- Carries a turbocharger's turbine wheel at one end and its compressor wheel at the other, at 100,000 rpm, clockwise seen from the compressor.
- Datum: the weld face to the turbine wheel of stainless steel 420, whose boss is 17.6 mm across with a 10 mm socket 2.5 mm deep.
- Housing: 18 mm bore up to 8 mm, then an oil-collecting room 32 mm across up to 15 mm. A split ring, 18 x 1.5 mm with a 0.8 mm wall, must seal gas from oil in that bore.
- Two floating bearings, bore 11.06 mm, length 12 mm, start at 19 and 88.5 mm.
- A stack of 8 mm bore parts, compressor wheel last, is clamped from 101 to 165 mm by a left-hand M8 x 1 nut 9.4 mm high.
- A magnetic speed sensor's tip stands 6 mm from the axis at 72 mm and needs two pulses a turn.
- Thrust: 500 N.
- 20,000 a year.

The journals run at π × 11 mm × 1,667 rev/s = 58 m/s, so they need a hard, ground surface on a tough core. The shaft is turned from 42CrMo4, welded to the wheel, tempered, induction hardened on the journals and then ground. Both steels harden beside a weld and can crack, so the joint is preheated to about 300 °C and tempered at about 600 °C straight after welding.

A 9.98 mm spigot, 2 mm long, centres the weld. The 17.6 mm boss behind it carries the split ring's groove, 1.6 mm wide and 15.8 mm across. The boss ends at 11 mm, in the middle of the oil room, so its sharp edge throws the oil off before it reaches the ring.

Both journals are 11 mm and run past their bearings. Between them the shaft is 10 mm, which leaves less to grind. Two opposite flats, 8 mm apart and 10 mm long, give the sensor its pulses and keep the shaft balanced.

At 101 mm a shoulder steps down to 7.99 mm for the clamped stack. No grinding wheel can leave a sharp inner corner: the wheel's radius would hold the stack, with only 0.01 mm of play in its bore, off the shoulder. So this corner has an undercut DIN 509 F 0.4 x 0.2; the 7.59 mm that remains is still thicker than the thread's root, and the stack seats on the shoulder from 9.8 mm across out to 11 mm. The thread is left-hand, so the nut's lag tightens it when the rotor speeds up. The shaft ends at 177 mm, past the nut.

The model, in CadQuery:

```python
"""Shaft, along X. The weld face, the brief's datum, is at x = -29, so the brief's places are x + 29."""

import cadquery as cq

RING_GROOVE = 1.6
WELD_X = -29
JOURNAL_D, QUILL_D, BORE_D, BEARING_L, BEARING_X = 11, 8, 18, 12, (-10, 59.5)
SHOULDER_X = 72
HOT_RING_X = -24.5
SHAFT_END = 148
SHAFT_GROOVE_D = 15.8
PAD_Z = 44
SENSOR_AT = (43, 0, PAD_Z)
THROWER_X = (-21, -14)


def groove(x, width, rim, root):
    return [(x, rim), (x, root), (x + width, root), (x + width, rim)]


WELD_R, FLAT_W, FLAT_Z, WAIST_R, QUILL_R = BORE_D / 2 - 0.2, 10, 4, 5, QUILL_D / 2 - 0.005
WELD_SOCKET_D = 10  # centres the shaft for welding
BOSS_X, WELD_SPIGOT = sum(THROWER_X) / 2 - 0.5, (WELD_X - 2, WELD_SOCKET_D / 2 - 0.01)  # the boss's edge throws the oil off
# undercut DIN 509 F 0.4 x 0.2, from the shoulder and the quill's radius: the stack seats, and the grinding wheel runs out
UNDERCUT, UNDERCUT_FILLET = [(0, 0.9), (-0.155, -0.2), (1.25, -0.2), (2, 0)], 0.4
SHAFT = [
    WELD_SPIGOT,
    (WELD_X, WELD_SPIGOT[1]),
    (WELD_X, WELD_R),
    *groove(HOT_RING_X, RING_GROOVE, WELD_R, SHAFT_GROOVE_D / 2),
    (BOSS_X, WELD_R),
    (BOSS_X, WAIST_R),
    (BEARING_X[0] - 3, WAIST_R),
    (BEARING_X[0] - 2, JOURNAL_D / 2),
    (BEARING_X[0] + BEARING_L + 2, JOURNAL_D / 2),
    (BEARING_X[0] + BEARING_L + 3, WAIST_R),
    (BEARING_X[1] - 3, WAIST_R),
    (BEARING_X[1] - 2, JOURNAL_D / 2),
    (SHOULDER_X, JOURNAL_D / 2),
    *((SHOULDER_X + x, QUILL_R + r) for x, r in UNDERCUT),
    (SHAFT_END - 0.7, QUILL_R),
    (SHAFT_END, QUILL_R - 0.7),
]

shaft = (
    cq.Workplane("XY")
    .polyline([(SHAFT[0][0], 0), *SHAFT, (SHAFT[-1][0], 0)])
    .close()
    .revolve(360, (0, 0, 0), (1, 0, 0))
    .edges(cq.NearestToPointSelector((SHOULDER_X + UNDERCUT[1][0], 0, 0)))  # the undercut's inner corner
    .fillet(UNDERCUT_FILLET)
)

# the speed sensor counts these flats; two keep the balance
flats = (
    cq.Workplane("XY")
    .pushPoints([(SENSOR_AT[0], 0, side * (FLAT_Z + 2)) for side in (-1, 1)])
    .box(FLAT_W, 20, 4)
)

result = shaft.cut(flats)
```
